A robot's arm turns on a crossed roller ring, and this part joins that ring to the robot's deck. Heights are from the deck's top, positions from the turret's axis.

The deck is 8 mm thick, with a 96 mm hole and eight countersunk M5 holes from below on a 142 circle, the first at 22.5°. The ring is 120 mm outside, 55 in the bore and 15 high. It has to sit at a height of 8. Its outer race, 86 mm across inside, is held by eight M5 from above on a 105 circle, the first at 0°. The inner race and a shaft up to 55 mm across turn within. Above, the arm's plate sweeps round at a height of 24.

At full reach the arm tilts the joint with about 215 N m, and the drive adds up to 230 N m of torque. Outdoors, in rain. 100 a year.

Tilt is the main load. On the ring's screws, 215 N m makes at most 4 × 215/(8 × 0.105) = 1.0 kN each, and on the deck's wider circle 0.76 kN. M5 threads in 6061 hold both, so I mill the base from aluminium plate.

The ring's seat is cut first, as everything turns on it: 120.04 mm across and 14 deep. The 90 mm bore under it supports the outer race and leaves the inner one free. Below, a 3 mm spigot centres the base in the deck's hole.

The outline is an octagon 150 mm across flats, with the deck's screws toward its corners, where there is metal for 13 mm of thread. Between them, eight slots from below take out weight. The top stands at 22 mm, which leaves 2 mm under the sweeping plate.

The model, in CadQuery:

```python
"""Turret base."""

from math import cos, radians, sin
import cadquery as cq

SLIP = 0.04  # off the diameter of a pilot
LEAD_IN = 0.5
PITCH = {3: 0.5, 4: 0.7, 5: 0.8, 6: 1, 8: 1.25, 10: 1.5}
CORE = {3: 2.5, 4: 3.3, 5: 4.2, 6: 5, 8: 6.8, 10: 8.5}


def ring(d, count, first=0):
    """Points on a bolt circle about Z."""
    return [(d / 2 * cos(a), d / 2 * sin(a)) for a in (radians(first + 360 * k / count) for k in range(count))]


HULL_TOP = 256
DECK_T = 8
DECK_Z = HULL_TOP + DECK_T
BASE_AF, BASE_H, BASE_COLLAR, BASE_PILOT, BASE_SCREWS = 150, 22, (136, 4), 96, ring(142, 8, first=22.5)
RING_D = 120
RING_Z = DECK_Z + 8
RING_OUTER_SCREWS = ring(105, 8)


def holes(points, d, depth):
    """Holes going up from points on the underside."""
    return cq.Workplane("XY").pushPoints(points).circle(d / 2).extrude(depth)


def tapped(points, m, depth):
    """Blind threads, drilled three pitches deeper."""
    return holes(points, m, depth).union(holes(points, CORE[m], depth + 3 * PITCH[m]))


seat = RING_Z - DECK_Z

body = (
    cq.Workplane("XY")
    .polyline(ring(BASE_AF / cos(radians(22.5)), 8, first=22.5))
    .close()
    .extrude(BASE_H - BASE_COLLAR[1])
    .union(cq.Workplane("XY").circle(BASE_COLLAR[0] / 2).extrude(BASE_H))
)

slots = (
    cq.Workplane("XY")
    .polarArray(BASE_AF / 2 - 7.5, 0, 360, len(BASE_SCREWS))
    .slot2D(38, 9, 90)
    .extrude(14)
)

result = (
    body.cut(slots)
    .union(cq.Workplane("XY").circle((BASE_PILOT - SLIP) / 2).extrude(-3))
    .cut(cq.Workplane("XY", origin=(0, 0, seat)).circle((RING_D + 0.04) / 2).extrude(BASE_H - seat))
    .faces(">Z")
    .edges(cq.selectors.RadiusNthSelector(0))
    .chamfer(LEAD_IN)
    .cut(cq.Workplane("XY", origin=(0, 0, -3)).circle(90 / 2).extrude(BASE_H + 3))
    .cut(holes(RING_OUTER_SCREWS, 5, seat))
    .cut(tapped(BASE_SCREWS, 5, 13))
)
```
